On a robot's water cannon, this piece sits on the swivel that turns the cannon, and leads the water from upright to sideways. The datum is the centre of its lower face.

- Below: a steel sleeve with a 100 mm flange, a 79.9 mm pilot that rises 11 mm and has an O-ring, and twelve M4 screws on a 90 mm circle.
- Sideways: an aluminium casting with a 76 mm bore and 91 mm outside, joined for good 60 mm out and 62 mm up. Its socket is 84.16 mm wide and 3.2 mm deep, with a flat on top that sets the angle.
- On top: a handle at height 112, 8 mm towards the outlet, on two M5 screws 44 mm apart across it.
- A cable is held by one M5 screw, 56 mm out at right angles to the outlet, 64 mm up.
- An M3 x 5 screw sits in the side of the collar, 12 mm up and 105° round from the outlet, on the cable's side.

Water comes at 10 bar. The jet bends the lower joint with 310 N m and twists the side joint with 360 N m. Sixty a year.

A smooth bend with a flange, a handle pad and a cable lug on it is a casting's job. At 60 a year I choose sand casting in A356, round one core that is held at both open ends. The bore is 76 mm, the wall 7.5 mm and the bend's radius 56 mm. Draft is 1.5°, and machined faces get 2 mm of stock.

The lower end thickens to 100 mm for the sleeve. Its 80 mm socket is 12 mm deep, with a lead-in for the O-ring. The worst M4 carries 4 x 310 / (12 x 0.09) + 5000 / 12 = 1.6 kN.

The side end has an 84 mm spigot with a flat, so the two castings centre and clock themselves before welding. With a 2.5 mm weld, 360 N m give about 12 MPa of shear.

The handle pad is milled flat and has a pocket in its back. A small M3 hole is tapped in the collar.

The model, in FreeCAD:

```python
"""Pan elbow."""

import math
import FreeCAD as App
import Part
from FreeCAD import Vector

PITCH = {3: 0.5, 4: 0.7, 5: 0.8, 6: 1.0, 8: 1.25, 10: 1.5, 12: 1.75, 16: 2.0, 20: 2.5}
WAY_D, WAY_BORE, COLLAR_D, ELBOW_R = 91, 76, 100, 56
SOCKET_D = 80
SOCKET_DEEP = 12
JOINT_CIRCLE = 90
SLEEVE_SCREWS = 12
LEAD_IN = (1.5 * math.tan(math.radians(30)), 1.5)  # wide and deep, where an O-ring enters a bore
RISER = 62
WELD_Y = 60
WELD_SPIGOT, WELD_DEEP, WELD_BEVEL = 84, 3, 2.5  # between this elbow and the casting beside it
STOCK = 2
DRAFT = 1.5
PRINT = 35
HANDLE_PAD = 112
HANDLE_Y = 8
HANDLE_SCREWS = [(0, -22), (0, 22)]
UP = Vector(0, 0, 1)
DOWN = Vector(0, 0, -1)
AHEAD = Vector(1, 0, 0)
LEFT = Vector(0, 1, 0)


def polar(radius, angle):
    return radius * math.cos(math.radians(angle)), radius * math.sin(math.radians(angle))


def circle_of(diameter, count, start=0):
    return [polar(diameter / 2, start + 360 * k / count) for k in range(count)]


def turn(points):
    """Revolves a (radius, height) outline about the z axis."""
    corners = [Vector(r, 0, z) for r, z in points]
    face = Part.Face(Part.makePolygon(corners + corners[:1]))
    return face.revolve(Vector(0, 0, 0), UP, 360)


def tapped(spots, axis, diameter, depth):
    """Blind tapped holes down from the spots, drilled three pitches deeper. The axis points out of the holes."""
    pitch = PITCH[diameter]
    core, floor = round(diameter - pitch, 1) / 2, -depth - 3 * pitch
    hole = turn([(0, 0), (diameter / 2, 0), (diameter / 2, -depth), (core, -depth), (core, floor), (0, floor - 0.6 * core)])
    turned = App.Rotation(UP, axis)
    return [hole.transformed(App.Placement(spot, turned).toMatrix()) for spot in spots]


def pipe(diameter, start, end):
    """A round run from the start height up the riser, round the bend and ahead to the end."""
    radius = diameter / 2
    bend_z = RISER - ELBOW_R
    riser = Part.makeCylinder(radius, bend_z - start, Vector(0, 0, start), UP)
    disc = Part.Face(Part.Wire(Part.makeCircle(radius, Vector(0, 0, bend_z), UP)))
    bend = disc.revolve(Vector(ELBOW_R, 0, bend_z), LEFT, 90)
    outlet = Part.makeCylinder(radius, end - ELBOW_R, Vector(ELBOW_R, 0, RISER), AHEAD)
    return riser.multiFuse([bend, outlet]).removeSplitter()


def drafted(x0, x1, z0, z1, reach):
    """A boss that narrows from the mould's parting, at y = 0, to its reach along y."""
    inset = abs(reach) * math.tan(math.radians(DRAFT))
    sections = []
    for y, d in ((0, 0), (reach, inset)):
        corners = [
            Vector(x0 + d, y, z0 + d),
            Vector(x1 - d, y, z0 + d),
            Vector(x1 - d, y, z1 - d),
            Vector(x0 + d, y, z1 - d),
        ]
        sections.append(Part.makePolygon(corners + corners[:1]))
    return Part.makeLoft(sections, True, True)


def weld_spigot():
    """The spigot that centres this elbow and the casting beside it. The flat that clocks them points up."""
    radius, corner = WELD_SPIGOT / 2, 8
    flat = radius - 1.5
    u = flat - corner
    v = math.sqrt((radius - corner) ** 2 - u ** 2)
    angle = math.atan2(v, u)

    def at(y, z):
        return Vector(WELD_Y, y, RISER + z)

    mid_y, mid_z = v + corner * math.sin(angle / 2), u + corner * math.cos(angle / 2)
    end_y, end_z = radius * math.sin(angle), radius * math.cos(angle)
    edges = [
        Part.LineSegment(at(-v, flat), at(v, flat)).toShape(),
        Part.Arc(at(v, flat), at(mid_y, mid_z), at(end_y, end_z)).toShape(),
        Part.Arc(at(end_y, end_z), at(0, -radius), at(-end_y, end_z)).toShape(),
        Part.Arc(at(-end_y, end_z), at(-mid_y, mid_z), at(-v, flat)).toShape(),
    ]
    return Part.Face(Part.Wire(edges)).extrude(AHEAD * WELD_DEEP)


PAD_POCKET_FLOOR = 2
ELBOW_LUG = Vector(0, 56, 64)
COLLAR_SCREW = Vector(*polar(COLLAR_D / 2, 105), 12)


def pan_elbow_blank():
    way = pipe(WAY_D, 0, WELD_Y - WELD_BEVEL)
    bevel = Part.makeCone(WAY_D / 2, WAY_D / 2 - WELD_BEVEL, WELD_BEVEL, Vector(WELD_Y - WELD_BEVEL, 0, RISER), AHEAD)
    collar = turn([(0, 0), (COLLAR_D / 2, 0), (COLLAR_D / 2, 16), (40, 24), (0, 24)])
    pad = [drafted(HANDLE_Y - 15, HANDLE_Y + 15, 66, HANDLE_PAD + STOCK + 1, reach) for reach in (30, -30)]
    lug = drafted(-12, 12, ELBOW_LUG.z - 15, ELBOW_LUG.z + 15, ELBOW_LUG.y)
    return way.multiFuse([bevel, weld_spigot(), collar, *pad, lug]).removeSplitter()


def pan_elbow_core():
    return pipe(WAY_BORE, -PRINT, WELD_Y + PRINT)


def make_pan_elbow():
    elbow = pan_elbow_blank().cut(pan_elbow_core())

    # The pilot socket and screw holes that the sleeve fits
    socket = turn([
        (0, 0),
        (SOCKET_D / 2 + LEAD_IN[0], 0),
        (SOCKET_D / 2, LEAD_IN[1]),
        (SOCKET_D / 2, SOCKET_DEEP),
        (0, SOCKET_DEEP),
    ])
    elbow = elbow.cut(socket)
    cuts = tapped([Vector(x, y, 0) for x, y in circle_of(JOINT_CIRCLE, SLEEVE_SCREWS)], DOWN, 4, 10)

    # The handle's pad
    elbow = elbow.cut(Part.makeCylinder(36, 8, Vector(HANDLE_Y, 0, HANDLE_PAD)))
    cuts += tapped([Vector(HANDLE_Y + x, y, HANDLE_PAD) for x, y in HANDLE_SCREWS], UP, 5, 11)
    pocket_start = HANDLE_Y - 16
    pocket_long = PAD_POCKET_FLOOR - pocket_start
    pocket = Part.makeBox(pocket_long, 42, 12, Vector(pocket_start, -21, 93))
    pocket = pocket.makeFillet(4, [e for e in pocket.Edges if abs(e.Length - pocket_long) < 1e-6])
    cuts.append(pocket)

    cuts += tapped([ELBOW_LUG], LEFT, 5, 10)
    cuts += tapped([COLLAR_SCREW], Vector(*polar(1, 105), 0), 3, 6)
    for tool in cuts:
        elbow = elbow.cut(tool)
    return elbow.removeSplitter()


result = make_pan_elbow()
Part.show(result)
```
